This is the middle section of a small servo's housing; it carries motor, gears and position sensor. Heights are from its lower seam, x from its centre.

- Covers meet it at 0 and 13.4 mm. It passes a 29.5 x 13.5 mm opening.
- Four 1.4 mm screws pass through at x ±12.8, y ±4.8.
- Motor at x -6.35, shaft up, glued in: can 12 mm, 10 over flats, front at 10.7; nose 4 mm, 0.7 high. Its 3.2 mm pinion reaches 13.3.
- 1.2 mm gear pins stand at x 0 (gear rests at 12.3) and x -6.35 (15.1), above the motor pinion.
- A 10.65 mm wheel at x 0, from 12.4 to 13.2, meshes with that pinion and is fitted sideways.
- Output stem at x 7.2: 3.34 mm, chamfered 0.1 mm, stepping to 2 mm at 10.3. It pushes down with 100 N.
- Sensor below it: 8.6 x 9.4 x 4.5 mm, top at 9.2, fitted from below without screws.
- Control board under the sensor: 12.3 x 10.8 mm at x 7.3, from 0.8 to 1.6. It lies on the lower cover's lips, and this piece keeps it from lifting.
- -20 to +60 °C; 100,000 a year.

Gears load from above and the motor from below, so the piece is a tube with a 1.4 mm deck across it. It is moulded in ABS with 0.5 degrees of draft.

The second pin must stand over the motor pinion. A hood carries it, open towards the middle so that the wheel can slide in. Both pin seats are 1.18 mm, a push fit, and 1.2 mm deep.

The stem runs in a 3.4 mm bore with a step at its foot. The 100 N lands there on a ring from 2.2 to 3.14 mm, at about 25 MPa. Two ribs under the deck take it to the side walls and seat the sensor.

Two hooks reach 0.25 mm under the sensor. Steel passing through windows in the deck forms their upper faces, so the tool needs no slide. Ribs pinch the sensor's upper end by 0.07 mm and stop it rocking. Others take the motor's flats with 0.03 mm a side at the deck.

The part in FreeCAD (millimetres):

```python
"""Middle case. Heights here are from the base of the servo, 6.6 mm below the lower seam."""

from math import cos, radians, sin, tan

import FreeCAD as App
import Part
from FreeCAD import Vector

CASE_L, CASE_W, CORNER_R = 29, 13, 0.8  # at the upper seam
WALL, DRAFT = 1.0, 0.5
SEAM_LOW, SEAM_HIGH = 6.6, 20
FLARE = (SEAM_HIGH - SEAM_LOW) * tan(radians(DRAFT))  # what the draft adds at the lower seam
LOW_WALL = 1.05  # of the middle case and the bottom cover
LOW_INSET = LOW_WALL - FLARE
DECK_UNDER, DECK_TOP, PAD_H = 17.3, 18.7, 0.2  # the gear deck and its thrust pads
LIP_T, LIP_H, LIP_PLAY, LEAD_IN = 0.95, 0.8, 0.05, 0.2  # lips that locate the covers
RIB_T, WEB_T = 1.2, 1.25
SCREW_INSET = 1.7
SCREW_X, SCREW_Y = CASE_L / 2 - SCREW_INSET, CASE_W / 2 - SCREW_INSET
SCREW_CLEAR = 1.5
SCREW_BOSS_R = 1.85
MODULE = 0.3
WHEEL_TEETH = (35, -0.75, 10.65, 0.04)
LAST_TEETH, OUTPUT_TEETH = (14, 0.3, 4.95, 0.02), (34, -0.3, 10.6, 0.02)
OUTPUT_X = MODULE * (LAST_TEETH[0] + OUTPUT_TEETH[0]) / 2
MOTOR_X = -6.35
BREAK = 0.1
WHEEL_WAY_D = 11.2  # the side walls are scalloped to clear the wheels
PIN_PRESS = 1.18
PIN_DEPTH = 1.2
PIN_BOSS_D = 3.4
HOOD_D, HOOD_FRONT, ROOF_D, ROOF_UNDER = 6.2, 0.6, 3.7, 20.15  # the hood over the motor pinion carries the end pin
GEAR1_Z, GEAR2_Z = DECK_TOP + PAD_H, 21.7
GEAR1_SLIDE = 1.2  # gear 1 comes in sideways, under the hood
STEM_BORE = 3.4
STEM_END = 16.9
STEM_BOSS_D = 5.2
MOTOR_D = 12
MOTOR_FLATS = 10
MOTOR_PLAY = 0.03
NOSE_SEAT = 4.01
MOTOR_RIB_X = 2.2
MOTOR_RIB_END = 9
POT_L, POT_W, POT_H, POT_TOP, POT_PLAY = 8.6, 9.4, 4.5, 15.8, 0.05
POT_GRIP, HOOK_PLAY = 0.1, 0.2  # the ribs pinch the body, so it can't rock; the barbs have room to snap in
POT_RIB_X = 1.8
POT_HOLE = 2.2
HOOK_T, HOOK_W, HOOK_NOSE, BARB = 1.05, 2.4, 1.0, 0.3
WINDOW_L, SHUT_OFF = 1.0, 3
BOARD_T = 0.8
BOARD_PLAY = 0.2
BOARD_Z = SEAM_LOW + LIP_H
SCREWS = [(i * SCREW_X, j * SCREW_Y) for i in (-1, 1) for j in (-1, 1)]


def wedge(length, width, start, end, x, y, lean_x, lean_y):
    """A block between two heights whose sides lean in by the given amounts."""
    l, w = length / 2, width / 2
    solid = Part.makeWedge(-l, 0, -w, -w + lean_y, -l + lean_x, l, abs(end - start), w, w - lean_y, l - lean_x)
    turn = App.Rotation(Vector(1, 0, 0), 90 if end > start else -90)
    solid.Placement = App.Placement(Vector(x, y, start), turn)
    return solid


def block(length, width, start, end, x=0, y=0, radius=0, angle=DRAFT):
    """A rectangular prism between two heights that narrows away from the first."""
    height = abs(end - start)
    lean = height * tan(radians(angle))
    if not radius:
        return wedge(length, width, start, end, x, y, lean, lean)
    # The axes of the rounded corners stay upright
    along = wedge(length, width - 2 * radius, start, end, x, y, lean, 0)
    parts = [wedge(length - 2 * radius, width, start, end, x, y, 0, lean)]
    low_r, high_r = (radius, radius - lean) if end > start else (radius - lean, radius)
    for i, j, turn in ((1, 1, 0), (-1, 1, 90), (-1, -1, 180), (1, -1, 270)):
        corner = Part.makeCone(low_r, high_r, height, Vector(0, 0, 0), Vector(0, 0, 1), 90)
        place = Vector(x + i * (length / 2 - radius), y + j * (width / 2 - radius), min(start, end))
        corner.Placement = App.Placement(place, App.Rotation(Vector(0, 0, 1), turn))
        parts.append(corner)
    return along.multiFuse(parts).removeSplitter()


def disc(diameter, start, end, x=0, y=0):
    """A round prism between two heights that narrows away from the first."""
    height = abs(end - start)
    r = diameter / 2
    return Part.makeCone(r, r - height * tan(radians(DRAFT)), height, Vector(x, y, start), Vector(0, 0, end - start))


def room(inset, start, end):
    """The inside between two heights, with a screw boss in each corner."""
    radius = SCREW_BOSS_R - WALL + inset
    size = 2 * (SCREW_INSET + radius)
    inside = block(CASE_L - 2 * inset, CASE_W - 2 * inset, start, end)
    for i in (-1, 1):
        for j in (-1, 1):
            inside = inside.cut(block(size, size, start, end, i * CASE_L / 2, j * CASE_W / 2, radius, -DRAFT))
    return inside.removeSplitter()


def lips(inset, seam):
    """The spigot that stands on a seam, with its lead-in; it is hollowed out with its piece."""
    spigot = room(inset + LIP_PLAY, seam, seam + LIP_H)
    top = max(spigot.Faces, key=lambda face: face.CenterOfMass.z)
    return spigot.makeChamfer(LEAD_IN, top.Edges)


def bore(diameter, mouth, end, x=0, lead_in=LEAD_IN):
    """A cored hole between two heights, with a lead-in at its mouth."""
    r, depth = diameter / 2, abs(end - mouth)
    base, way = Vector(x, 0, mouth), Vector(0, 0, end - mouth)
    return Part.makeCylinder(r, depth, base, way).fuse(Part.makeCone(r + lead_in, r, lead_in, base, way))


def screw_way(x, y, low, high):
    """The hole of a case screw: two drafted core pins that meet at its waist."""
    waist = (low + high) / 2
    mouth_d = SCREW_CLEAR + 2 * (high - waist) * tan(radians(DRAFT))
    return disc(mouth_d, low, waist, x, y).fuse(disc(mouth_d, high, waist, x, y))


def hook_window(side):
    """The steel that reaches through the deck to form the top of a barb."""
    low, face = POT_TOP - POT_H - HOOK_PLAY, POT_L / 2 + POT_PLAY
    open_out, lean = ((DECK_TOP - low) * tan(radians(angle)) for angle in (SHUT_OFF, DRAFT))
    sections = []
    for z, inner, outer, width in (
        (low, face - WINDOW_L, face, HOOK_W),
        (DECK_TOP, face - WINDOW_L - open_out, face + lean, HOOK_W + 2 * open_out),
    ):
        x1, x2 = sorted((OUTPUT_X + side * inner, OUTPUT_X + side * outer))
        y = width / 2
        corners = [Vector(x1, -y, z), Vector(x2, -y, z), Vector(x2, y, z), Vector(x1, y, z)]
        sections.append(Part.makePolygon(corners + corners[:1]))
    return Part.makeLoft(sections, True, True)


def hood_room():
    """The seat of the motor's nose, and the room of the pinion under the hood."""
    pinion_room = Part.makeCone(NOSE_SEAT / 2, ROOF_D / 2, ROOF_UNDER - DECK_TOP, Vector(MOTOR_X, 0, DECK_TOP))
    return bore(NOSE_SEAT, DECK_UNDER, DECK_TOP, MOTOR_X).fuse(pinion_room)


def snap_hook(side):
    """A hook of the potentiometer, with its nose chamfered on the inside."""
    inner, tip = POT_L / 2 + POT_PLAY - BARB - POT_PLAY, POT_TOP - POT_H - HOOK_PLAY - HOOK_NOSE
    length = BARB + HOOK_T + 2 * POT_PLAY
    hook = block(length, HOOK_W, DECK_UNDER, tip, OUTPUT_X + side * (inner + length / 2))
    lean, rise = (DECK_UNDER - tip) * tan(radians(DRAFT)), HOOK_NOSE - LEAD_IN
    edge = Vector(OUTPUT_X + side * (inner + lean), -HOOK_W, tip)
    on_nose = edge + Vector(side * (BARB + BREAK), 0, 0)
    on_wall = edge + Vector(-side * rise * sin(radians(DRAFT)), 0, rise * cos(radians(DRAFT)))
    # The cutter runs past the hook at both ends of the slope
    below, above = on_nose * 2 - on_wall, on_wall * 2 - on_nose
    outline = Part.makePolygon([below, above, Vector(above.x, -HOOK_W, below.z), below])
    return hook.cut(Part.Face(outline).extrude(Vector(0, 2 * HOOK_W, 0)))


def tip_d(teeth):
    return teeth[2]


case = block(CASE_L + 2 * FLARE, CASE_W + 2 * FLARE, SEAM_LOW, SEAM_HIGH, radius=CORNER_R + FLARE)
case = case.fuse(lips(WALL, SEAM_HIGH))

# Gear well above the deck, where the lips give way to gear 1, and the motor room below
gear_way = tip_d(WHEEL_TEETH) + GEAR1_SLIDE
well_top = SEAM_HIGH + LIP_H
well = room(WALL + LIP_PLAY + LIP_T, well_top, DECK_TOP).multiFuse([
    block(gear_way, CASE_W - 2 * LOW_WALL, well_top, DECK_TOP, GEAR1_SLIDE / 2),
    disc(WHEEL_WAY_D, well_top, DECK_TOP),
])
case = case.cut(well.removeSplitter())
case = case.cut(block(gear_way + LEAD_IN, CASE_W, well_top, SEAM_HIGH, GEAR1_SLIDE / 2))
case = case.cut(room(LOW_INSET, SEAM_LOW, DECK_UNDER)).removeSplitter()

# Hood over the motor pinion, and the seats of the gear pins
hood_top = GEAR2_Z - PAD_H
hood = disc(HOOD_D, DECK_TOP, hood_top, MOTOR_X)
hood = hood.cut(block(HOOD_D, HOOD_D, DECK_TOP, hood_top, MOTOR_X + HOOD_FRONT + HOOD_D / 2, angle=-DRAFT))
case = case.fuse(hood)
case = case.fuse(disc(ROOF_D, ROOF_UNDER, hood_top, MOTOR_X)).removeSplitter()
case = case.cut(hood_room())
for x, z in ((0, GEAR1_Z), (MOTOR_X, GEAR2_Z)):
    case = case.fuse(disc(PIN_BOSS_D, z - PAD_H, z, x))
    case = case.cut(bore(PIN_PRESS, z, z - PIN_DEPTH, x, lead_in=BREAK))

# Lower bearing of the output, on two ribs that take a push on the horn and seat the potentiometer
across = CASE_W - WALL
for side in (-1, 1):
    case = case.fuse(block(RIB_T, across, DECK_UNDER, POT_TOP, OUTPUT_X + side * POT_RIB_X))
case = case.fuse(disc(STEM_BOSS_D, DECK_UNDER, POT_TOP, OUTPUT_X)).removeSplitter()
case = case.cut(bore(STEM_BORE, DECK_TOP, STEM_END, OUTPUT_X))
case = case.cut(bore(POT_HOLE, POT_TOP, STEM_END, OUTPUT_X))

# Cross web, ribs on the motor's flats, and ribs that key the potentiometer and hold the board down
case = case.fuse(block(WEB_T, across, DECK_UNDER, BOARD_Z, MOTOR_X + MOTOR_D / 2 + BREAK + WEB_T / 2))
for x, pitch, gap, end in (
    (MOTOR_X, MOTOR_RIB_X, MOTOR_FLATS + 2 * MOTOR_PLAY, MOTOR_RIB_END),
    (OUTPUT_X, POT_RIB_X, POT_W - POT_GRIP, BOARD_Z + BOARD_T + BOARD_PLAY),
):
    for i in (-1, 1):
        for j in (-1, 1):
            rib = block(RIB_T, (across - gap) / 2, DECK_UNDER, end, x + i * pitch, j * (across + gap) / 4)
            case = case.fuse(rib)
case = case.removeSplitter()

# Snap hooks of the potentiometer
for side in (-1, 1):
    case = case.fuse(snap_hook(side)).removeSplitter()
    case = case.cut(hook_window(side))

for x, y in SCREWS:
    case = case.cut(screw_way(x, y, SEAM_LOW, SEAM_HIGH))

result = case.removeSplitter()
Part.show(result)
```
